- Rocking shaft across a switch box: a lever near its lower end turns it through 20°, a spring snaps it over once past mid-swing, and two arms on it move the contacts.
- Heights count from the bottom wall's inner face. Lower bearing: a 12.4 mm hole in a 3 mm plate on that wall, with a 14 mm hole in the 2 mm wall behind. Upper bearing: a 12.4 mm hole in the 2 mm top wall, whose inner face is at 435 mm.
- Steel plates fixed round the shaft, their bores cut to suit it: lever at 8.5 to 13.5 mm, a hook at 150 to 153, arms at 160.5 to 164.5 and 270.5 to 274.5.
- Worst load, one contact stuck: 613 N on one arm, 145 mm from the axis, so 613 × 0.145 = 89 N·m from the lever.
- The walls are bent sheet and are fitted over the shaft's ends.
- One per box, 400 boxes a year.

A stuck contact both twists and bends this shaft, and the upper arm is the worst place. There 613 N bends it with 613 × 271 × 163.5 / 434.5 = 62,500 N·mm, or 80 MPa at 20 mm diameter. The 89 N·m adds 57 MPa of shear, which together makes about 126 MPa. At 16 mm the same loads would give 247 MPa, over the yield of S235.

S235 welds readily to the plates. The 20 mm bright bar is used as drawn, and only a journal at each end is turned, 12 mm in diameter and 5 mm long.

The journals' shoulders locate the shaft endways. The body is 430.5 mm long in a space of 432 mm; the 1.5 mm of end play allows for variation in the bent walls. The 0.4 mm of play in the bearing holes is enough for a 20° swing, even one that a spring snaps over.

The model, in build123d:

```python
"""Bail shaft. z = 0 is the upper face of the lower bearing's plate, 3 mm above the bottom wall's inner face."""

from build123d import *

ON_FACE = (Align.CENTER, Align.CENTER, Align.MIN)
PLATE = 3
PLAY = 0.2
HEIGHT = 446
WALL = 2
INSET = 3.5
FLOOR = INSET + WALL
ROOF = HEIGHT - INSET - WALL
SHAFT_D = 20
JOURNAL = 12
JOURNAL_LEN = 5


def turned(z, *steps):
    """A stepped pin from height z upward, by diameter and length."""
    with BuildPart() as p:
        for d, length in steps:
            with Locations((0, 0, z)):
                Cylinder(d / 2, length, align=ON_FACE)
            z += length
    return p.part


result = turned(PLAY - JOURNAL_LEN, (JOURNAL, JOURNAL_LEN), (SHAFT_D, ROOF - FLOOR - PLATE - 1.5), (JOURNAL, JOURNAL_LEN))
```
